When our vacuum pump stops, a non-return valve in its inlet must keep air and oil out of the evacuated vessel. You design the moving disc. Its axis leans 45° from upright, and it closes upwards.

Measure along that axis from the floor of the valve room, which is 38 mm in diameter. The seat faces down at 12.5 mm, round a 28 mm throat. A dust screen lies at 18.4 mm. A fixed 4 mm guide pin stands 10 mm high in the centre. A rubber facing, 31 mm across, 0.5 mm thick and with a 6 mm hole, is glued to your disc and weighs 0.7 g. A spring of 8.1 mm inside diameter stands on the floor and pushes the disc up with 0.04 N when shut.

Allow 4 mm of lift, and do not let the spring be crushed. The valve must open below 1 mbar. Shut, it holds one atmosphere from below. Oil mist is present. Quantity: 3,000 a year.

Weight decides this part, because the spring has only 0.04 N to lift it up a 45° slope. Turned from 6061-T6 the disc weighs 2.5 g. With its facing it takes 0.0032 × 9.81 × 0.71 = 0.02 N, which leaves 0.02 N to close. In steel the pair would weigh 8 g and take 0.056 N, and the valve would hang open. Over the 28 mm throat, 0.02 N means opening at about 0.3 mbar.

The plate is 31 mm across, overlapping the throat by 1.5 mm all round, and 1 mm thick. Under one atmosphere it sees at most about 2 × 1.24 × 0.1 × 14² / 1² = 49 MPa, beside the guide hole.

Below it a 6 mm stem, 7 mm long, meets the floor after 4 mm of lift, so the spring is never shorter than 7 mm. The 4.2 mm guide hole is blind, since a through hole would leak. It runs 10.5 mm deep, past the plate, into a nose 4.5 mm long that also centres the facing. The pin is 6 mm inside when shut and 10 mm when open.

The model, in FreeCAD:

```python
"""Valve disc.

z runs up the valve's axis from the foot of the stem, which stands 4 mm above the floor of the valve room when shut and on it when fully open.
"""

import FreeCAD as App
import Part
from FreeCAD import Vector
from math import radians, tan

DISC_D = 31
DISC_T = 1
STEM_D = 6
STEM_L = 7
NOSE_L = 4.5
GUIDE_D = 4
GUIDE_PLAY = 0.2
STEM_BORE = 10.5


def drill(d, depth):
    """A hole that ends in a drill's point."""
    hole = Part.makeCylinder(d / 2, depth)
    point = Part.makeCone(d / 2, 0, d / 2 / tan(radians(70)), Vector(0, 0, depth))
    return hole.fuse(point)


disc = Part.makeCylinder(STEM_D / 2, STEM_L + DISC_T + NOSE_L)
boss = Part.makeCylinder(DISC_D / 2, DISC_T, Vector(0, 0, STEM_L))
disc = disc.fuse(boss).removeSplitter()
disc = disc.cut(drill(GUIDE_D + GUIDE_PLAY, STEM_BORE)).removeSplitter()

result = disc
Part.show(result)
```
